The disc of a water valve turns on a fixed pivot at its lower side, which this piece provides. Distances run downward from the pipe axis. The disc's 18 mm bush lies from 28.4 to 43.4, over a hole that ends at 25.5. The body's 18 mm bore runs from 46.5 to 71.8, then widens to 20.5 at 74. Below that is an M22 × 1.5 thread, 20.4 mm inside, closed by a plug whose inner end is at 81.5. The disc presses sideways with up to 10 kN, and water at 20.7 bar must be sealed in the body's bore by O-rings of 2 mm cord. A fitter must be able to draw the piece out through the thread. 12,000 a year.

Standing in water under a heavy side load, the pivot is turned from hardened and tempered 420 stainless bar. It is 17.95 mm across. The load acts about 11 mm from the body's bore, so the stress is 10,000 × 11 / 568 = 195 MPa, against a yield of 600.

The tip, at 27, stays 1.5 mm off the end of the disc's hole. At the other end a 20 mm head, from 74 to 80.9, passes the thread but can't enter the 18 mm bore. The stem thus stays between the bore's lead-in and the plug, with 0.6 mm to spare at the plug.

Two grooves with a 15 mm root, at 61 and 66.5, squeeze the O-rings by 25%. Fitted, the rings are 19 mm across and pass the thread untouched. The head is tapped M6, 9 mm deep, for a puller.

The model, in CadQuery:

```python
"""Lower stem."""

import cadquery as cq

BOSS_END = 94
PLUG_L = 14
RING_T = 1.5
PLUG_DRILL_L = 20
JOURNAL = 18
RUN_PLAY = 0.05
END_PLAY = 0.6
STEM_RING = 15
ORING_CORD = 2
ORING_GROOVE = 2.65
LOWER_RINGS_Z = (61, 66.5)
PIVOT_HOLE_Z = 25.5
STEM_CHAMFER = 1
LOWER_TIP, LOWER_END = PIVOT_HOLE_Z + 1.5, BOSS_END + RING_T - PLUG_L - END_PLAY
LOWER_HEAD_D, LOWER_HEAD_Z = 20, BOSS_END - PLUG_DRILL_L  # its head lies between the plug and the bore's lead-in
PULLER_D, PULLER_DRILL, PULLER_L, PULLER_DRILL_L = 6, 5, 9, 12  # a thread to draw the lower stem by


def turned(outline, ring_d, rings_z):
    """A round piece from its (radius, height) outline, with grooves for O-rings."""
    body = (
        cq.Workplane("XZ")
        .polyline([(0, outline[0][1]), *outline, (0, outline[-1][1])])
        .close()
        .revolve(360, (0, 0, 0), (0, 1, 0))
    )
    for z in rings_z:
        groove = (
            cq.Workplane("XY", origin=(0, 0, z))
            .circle(ring_d / 2 + ORING_CORD)
            .circle(ring_d / 2)
            .extrude(ORING_GROOVE / 2, both=True)
        )
        body = body.cut(groove)
    return body


STEM_R = (JOURNAL - RUN_PLAY) / 2
LOWER_OUTLINE = [(STEM_R - STEM_CHAMFER, LOWER_TIP), (STEM_R, LOWER_TIP + STEM_CHAMFER), (STEM_R, LOWER_HEAD_Z), (LOWER_HEAD_D / 2, LOWER_HEAD_Z),
                 (LOWER_HEAD_D / 2, LOWER_END - STEM_CHAMFER), (LOWER_HEAD_D / 2 - STEM_CHAMFER, LOWER_END)]

stem = (
    turned(LOWER_OUTLINE, STEM_RING, LOWER_RINGS_Z)
    .faces(">Z")
    .workplane(origin=(0, 0, LOWER_END))
    .cboreHole(PULLER_DRILL, PULLER_D, PULLER_L, PULLER_DRILL_L)
)

result = stem
```
